- Fastens a rubber suction cup to a plunger and lets the vacuum through; 4,000 a year.
- Datum: the front face of a 1 mm steel washer between cup and plunger, bore 6.2 mm.
- In front: the cup's rubber floor, 4 mm thick with a 7.8 mm hole, to be squeezed by 15 to 20 per cent. The cup is 12.5 mm wide inside, and its mouth is 14 mm across. Screw and key go in through that mouth.
- Behind: a 6 x 1 mm O-ring in a seat 0.8 mm deep and 8.4 mm across, open on the inside, where this part must back it. Then an M6 thread, usable to 13 mm behind the datum.
- Tightening torque: 1.5 N m. The washer should end up central.
- The air passage should be no tighter than the 2.5 mm fitting behind the plunger.

Rubber cannot set a tightening torque, so the screw seats metal to metal. A shoulder 8 mm across and 3.3 mm long lands on the washer and leaves the 4 mm floor squeezed by 17.5 per cent under an 11 mm head.

Behind the shoulder the shank is plain, 6 mm across for 1.8 mm. That covers the washer and the O-ring seat: it centres the one and is the inner wall of the other. The M6 thread follows, to 11.5 mm.

A 3 mm bore carries the air. The thinnest wall is at the 4.7 mm thread relief. There 1.5 N m gives about 1,250 N over 10.3 mm², or 120 MPa in tension, acceptable in drawn brass.

The key enters from the front, so the head has a 4 mm hexagon socket in line with the bore. The screw is turned from C360 bar, its socket broached, then nickel plated.

CAD program (CadQuery, mm):

```python
"""Cup screw. Hollow; tightened to 1.5 N m, it seats on the washer and clamps the cup's floor to it."""

from math import cos, radians, tan
import cadquery as cq

M6 = 6
EDGE = 0.3  # broken edges and lead-ins
PLAY = 0.05  # of a slip fit
O_RING_SEAT = 0.8
WASHER_THICK = 1
CUP_SCREW_THREAD, CUP_SCREW_BORE = 11.5, 3
CUP_SCREW_SHANK = WASHER_THICK + O_RING_SEAT  # plain: it centres the washer and is the inner wall of the O-ring's seat
CUP_SCREW_RELIEF_D, CUP_SCREW_RELIEF = 4.7, 1.5
SHOULDER_D, SHOULDER_LENGTH = 8, 3.3  # lets the screw squeeze the cup's floor by a sixth
CUP_SCREW_HEAD, CUP_SCREW_TOP = 11, 5.5
CUP_SCREW_KEY, CUP_SCREW_SOCKET, CUP_SCREW_PILOT = 4, 3, 4


def hexagon(across_flats, z=0):
    """A hexagon at height z with two of its corners on X."""
    return cq.Workplane("XY", origin=(0, 0, z)).polygon(6, across_flats / cos(radians(30)))


def drill_point(d):
    return d / 2 / tan(radians(59))


def cup_screw_outside():
    thread_r, relief, shoulder, head = M6 / 2, CUP_SCREW_RELIEF_D / 2, SHOULDER_D / 2, CUP_SCREW_HEAD / 2
    thread_end = -CUP_SCREW_SHANK - CUP_SCREW_RELIEF
    return [(relief, -CUP_SCREW_THREAD), (thread_r, thread_r - relief - CUP_SCREW_THREAD), (thread_r, thread_end), (relief, thread_end), (relief, -CUP_SCREW_SHANK),
            (thread_r - EDGE, -CUP_SCREW_SHANK), (thread_r, EDGE - CUP_SCREW_SHANK), (thread_r, 0),
            (shoulder - EDGE, 0), (shoulder, EDGE), (shoulder, SHOULDER_LENGTH), (head - EDGE, SHOULDER_LENGTH), (head, SHOULDER_LENGTH + EDGE),
            (head, CUP_SCREW_TOP - 2 * EDGE), (head - 2 * EDGE, CUP_SCREW_TOP)]


key, floor = CUP_SCREW_KEY / 2, CUP_SCREW_TOP - CUP_SCREW_PILOT
screw = (
    cq.Workplane("XZ")
    .polyline([(0, -CUP_SCREW_THREAD), *cup_screw_outside(), (key, CUP_SCREW_TOP), (key, floor), (0, floor - drill_point(CUP_SCREW_KEY))])
    .close()
    .revolve(360, (0, 0), (0, 1))
    .faces(">Z").workplane()
    .hole(CUP_SCREW_BORE)
    .cut(hexagon(CUP_SCREW_KEY + PLAY, CUP_SCREW_TOP).extrude(-CUP_SCREW_SOCKET))
)

result = screw
```
